A hollow robot joint needs a lining tube that keeps its cables off the motor shaft, which spins round it at up to 3,000 rpm in a 24 mm bore while the tube turns slowly with the output. Measured rearward from the output hub's inner face, the tube is fixed in the hub's 20 mm bore over the 12 mm ahead of that face, meets a seal's lip at 94 to 98 mm, runs in a ball bearing of 20 mm bore at 98 to 102 mm, carries an encoder ring of 20 mm bore at 102 to 109 mm, and must end before 111 mm. A rubber grommet with a 0.6 mm wall lines each end of its bore. Cable plugs measuring 16.5 mm across their corners have to pass with the rear grommet already in place, grease lies outside the tube, and 400 a year are required.

There are only a few millimetres between plugs and shaft, and the tube must carry a bearing, a seal and an encoder. That calls for thin, stiff steel with ground seats: 42CrMo4 drawn tube, with both ends turned and ground.

The bore is 18 mm, so the 16.5 mm plug passes with 1.5 mm to spare, and with 0.3 mm in the rear grommet, which is 16.8 mm inside. The middle is 22 mm outside, which gives a 2 mm wall and 1 mm of air to the shaft. Both ends come down to about 20 mm, leaving 1 mm of wall.

The front end is 20.03 mm, a press fit, and its shoulder stops on the hub's face. The rear end is 19.99 mm, so it slides through the bearing from the front, and the encoder ring then goes on from behind. This seat runs 2 mm past the seal, so the lip never meets the step. Hard chrome under the lip resists wear; the fitted seats are masked. The whole tube is 122.7 mm long.

CAD program (CadQuery, mm):

```python
"""Large cable tube. z runs toward the output; the output hub's inner face is at z = 43."""

import cadquery as cq

# strain wave gear
cup_l = 38
# output bearing and link
out = 60  # output face
# motor
stack = 23
coil = 5.5
flange = 5
# shaft, brake, encoders and board
front_balls_w = 7
rear_balls_w = 5
tube_balls_bore, tube_balls_w = 20, 4  # between the shaft and the cable tube
seal_w = 4
tube_d = 22
tube_bore = 18
brake_w = 12

HUB_PRESS = 0.03
TUBE_SLIP = 0.01  # the cable tube slides in its bearing
POST_H = 10

cup_end = flange + cup_l
shield_face = flange + 0.5
front_bearing = shield_face - seal_w - front_balls_w  # its rear face
rotor_front = front_bearing - 2
stack_front = rotor_front - 2
stack_rear = stack_front - stack
case_floor = stack_rear - coil - 1
rear_bearing = case_floor - rear_balls_w
case_end = rear_bearing - 2.5
brake_end = case_end - brake_w
board = brake_end - POST_H
tube_front = out - 5
tube_rear = board + 0.8
ring_front = brake_end - 0.5  # shoulder of the motor's encoder ring, and rear face of the tube's bearing
tube_seal = ring_front + tube_balls_w

# The ground ends, on which seal, bearing and encoder ring sit and which is pressed into the output hub
rear = tube_balls_bore - TUBE_SLIP
neck = tube_seal + seal_w + 2
front = tube_balls_bore + HUB_PRESS


def turned(points):
    """A round piece from the (diameter, z) corners of its half section."""
    return (
        cq.Workplane("XZ")
        .polyline([(d / 2, z) for d, z in points])
        .close()
        .revolve(360, (0, 0, 0), (0, 1, 0))
    )


tube_profile = [
    (rear - 0.3, tube_rear),
    (rear, tube_rear + 0.6),
    (rear, neck),
    (tube_d, neck),
    (tube_d, cup_end),
    (front, cup_end),
    (front, tube_front - 0.6),
    (front - 0.3, tube_front),
]

result = turned(tube_profile + [(tube_bore, tube_front), (tube_bore, tube_rear)])
```
